Two battery packs and a fire extinguisher, 100 N together, ride under a drone's hub on this part, held by 25 mm webbing straps. It hangs from four posts, 11.1 mm square with M4 threads in their ends, at 97.5 mm by 110 mm either side of its centre in x and y. Landings double the load. Four folded arms hang around it, their inner faces 202 mm from the centre at 60, 120, 240 and 300 degrees; one pushed inward can press on the edge with 240 N along y. Mass counts, and it gets wet. 200 a year are needed.

I cut the tray from 1.9 mm 6061-T6 sheet by laser, since every feature but the rounding of the slots is a through-cut, and anodise it. At 236 by 268 mm it reaches past the posts and keeps its corners well inside the hanging arms.

Ten pairs of slots, 26 by 3.5 mm, take the straps in several positions. As the laser leaves them, their edges would chafe the webbing until it drops the load, so they are deburred and rounded to 0.3 mm on both faces before anodising. Fourteen windows save mass. The weakest section crosses the innermost windows, 10 mm from the middle, where about 158 mm of width is left. With the whole 100 N at the centre, the moment there is 50 N × 100 mm = 5.0 N m, which gives 53 MPa, or 105 MPa on landing. The alloy yields at about 240 MPa. The push on the edge lies in the sheet's own plane, where it is stiff. The post holes are 4.5 mm.

CAD program (build123d, mm):

```python
"""Tray."""

from build123d import *

M4_CLEAR = 4.5
TRAY_T, TRAY_X, TRAY_Y, TRAY_CORNER_R = 1.9, 118, 134, 4
TRAY_WAIST = [(TRAY_X, 58, 6), (106, 35, 45)]
STRAP_AT = [(95, 52), (57, 73), (0, 53)]
STRAP_L, STRAP_W, STRAP_PITCH = 26, 3.5, 7
STRAP_EDGE_R = 0.3  # rounds the slots on both faces before anodising, to spare the webbing
TRAY_WINDOWS = [
    [(85, 60, 2), (78, 60, 2), (60, 34, 2), (74, 15, 2)],
    [(40, 52, 2), (32, 74, 2), (28, 52, 2)],
    [(50, 8, 2), (41, 21, 2), (15, 8, 2)],
]
TRAY_END_WINDOW = [(-18, 103, 2), (18, 103, 2), (0, 125, 2)]
POST_AT = (97.5, 110)
SIDES = (1, -1)


def quartered(points):
    return sorted({(sx * x, sy * y) for x, y in points for sx in SIDES for sy in SIDES})


def mirrored(corners):
    """Half an outline and its mirror image about the sketch's x axis."""
    return [*corners, *[(x, -y, *r) for x, y, *r in reversed(corners)]]


def rounded(corners, radius=0):
    """An outline through corners (x, y) or (x, y, corner radius)."""
    area = sum(a[0] * b[1] - b[0] * a[1] for a, b in zip(corners, [*corners[1:], corners[0]]))
    with BuildSketch() as outline:
        Polygon(*[c[:2] for c in (corners if area > 0 else corners[::-1])], align=None)
        for x, y, *own in corners:
            if r := own[0] if own else radius:
                fillet(outline.vertices().sort_by_distance((x, y, 0))[0], r)
    return outline.sketch


POSTS = quartered([POST_AT])

side = mirrored([(TRAY_X, TRAY_Y, TRAY_CORNER_R), *TRAY_WAIST])
straps = quartered([(x + s * STRAP_PITCH / 2, y) for x, y in STRAP_AT for s in SIDES])
with BuildPart() as tray:
    with BuildSketch():
        add(rounded([*side, *[(-x, -y, r) for x, y, r in side]]))
        with Locations(*straps):  # for 25 mm battery straps
            SlotOverall(STRAP_L, STRAP_W, rotation=90, mode=Mode.SUBTRACT)
        for sy in SIDES:
            add(rounded([(x, sy * y, r) for x, y, r in TRAY_END_WINDOW]), mode=Mode.SUBTRACT)
            for sx in SIDES:
                for window in TRAY_WINDOWS:
                    add(rounded([(sx * x, sy * y, r) for x, y, r in window]), mode=Mode.SUBTRACT)
        with Locations(*POSTS):
            Circle(M4_CLEAR / 2, mode=Mode.SUBTRACT)
    extrude(amount=TRAY_T)
    # Only the strap slots have edges this short along y; the rounding runs on round their ends
    fillet([edge for edge in tray.edges().filter_by(Axis.Y) if edge.length < STRAP_L], STRAP_EDGE_R)

result = tray.part
```
